- Hangs a magnetic tape sensor under each end of a floor-following vehicle. The same part must fit both ends.
- Datum: centre line at floor level, y outward from the vehicle's middle.
- Sensor: 180 x 17 x 46 mm, 230 g, its back at y 333 and its underside 30 mm up. Two M4 threads in its back, at x ±60, z 55.
- Floor plate: underside at z 80, with M4 threads at x ±72, y 312.
- In the way at the front end: a 6 mm plate under the floor, x ±41, reaching out to y 326; and a cable grommet in a 16 mm hole at x 54, y 312, its rim under the floor 19.2 mm across.
- At the rear end: a like grommet at x 32, y 312. Ribs under the floor end at y 296.
- The sensor reads a weak magnetic field, which steel nearby would distort.
- 400 a year.

The field rules out steel, so this is 2 mm aluminium 5052, laser-cut and folded once. The load is a 230 g sensor, and 2 mm is ample.

One leg lies under the floor plate from y 298 to 333. The other hangs down to z 44 with its outer face at y 333, where the sensor's back bears on it. The 170 mm width covers the holes at ±72 and stays within the sensor's 180.

One notch deals with both ends. It runs from x -44 to 65, right through the upper leg and 7 mm down the hanging one. That is 3 mm beyond the plate at the front, and 3 mm beyond the edge of the grommet's hole at x 54, which leaves 1.4 mm to its rim. The rear grommet, at x 32, falls inside it too. Two lugs remain for the screws, 41 and 20 mm wide.

The model, in CadQuery:

```python
"""Tape bracket."""

import cadquery as cq

CLEAR = {3: 3.4, 4: 4.5, 5: 5.5, 6: 6.6, 8: 9, 10: 11, 12: 13.5}
SKIN = 2
FLOOR_Z = 86
PLATE_T = 6
UNDER_Z = FLOOR_Z - PLATE_T
LEAD_HOLE = 16
FRONT_HOLE_AT = (-54, -312)
PIVOT_FOOT = (92, 82)
TAPE_Y = 333
TAPE_SCREWS = [(-60, 55), (60, 55)]
TAPE_BRACKET_W, TAPE_BRACKET_Y, TAPE_BRACKET_Z, TAPE_BRACKET_SCREWS = 170, 298, 44, [(-72, 312), (72, 312)]
TAPE_NOTCH_X, TAPE_NOTCH_H = (-PIVOT_FOOT[1] / 2 - 3, -FRONT_HOLE_AT[0] + LEAD_HOLE / 2 + 3), 7


def make_tape_bracket():
    y, z = TAPE_Y - SKIN, UNDER_Z - SKIN  # the inside faces of the sheet
    bracket = (
        cq.Workplane("YZ")
        .moveTo(TAPE_BRACKET_Y, UNDER_Z)
        .lineTo(y - SKIN, UNDER_Z)
        .tangentArcPoint((TAPE_Y, z - SKIN), relative=False)
        .lineTo(TAPE_Y, TAPE_BRACKET_Z)
        .lineTo(y, TAPE_BRACKET_Z)
        .lineTo(y, z - SKIN)
        .tangentArcPoint((y - SKIN, z), relative=False)
        .lineTo(TAPE_BRACKET_Y, z)
        .close()
        .extrude(TAPE_BRACKET_W / 2, both=True)
    )
    screws = (
        cq.Workplane("XY", origin=(0, 0, UNDER_Z))
        .pushPoints(TAPE_BRACKET_SCREWS)
        .circle(CLEAR[4] / 2)
        .extrude(-SKIN)
    )
    notch = (  # clears both ends' grommets and the 6 mm plate at the front end
        cq.Workplane("XZ")
        .center(sum(TAPE_NOTCH_X) / 2, UNDER_Z)
        .rect(TAPE_NOTCH_X[1] - TAPE_NOTCH_X[0], 2 * TAPE_NOTCH_H)
        .extrude(-TAPE_Y)
        .edges("|Y")
        .fillet(SKIN)
    )
    tape_screws = (
        cq.Workplane("XZ", origin=(0, TAPE_Y, 0))
        .pushPoints(TAPE_SCREWS)
        .circle(CLEAR[4] / 2)
        .extrude(SKIN)
    )
    return bracket.cut(screws).cut(notch).cut(tape_screws)


result = make_tape_bracket()
```
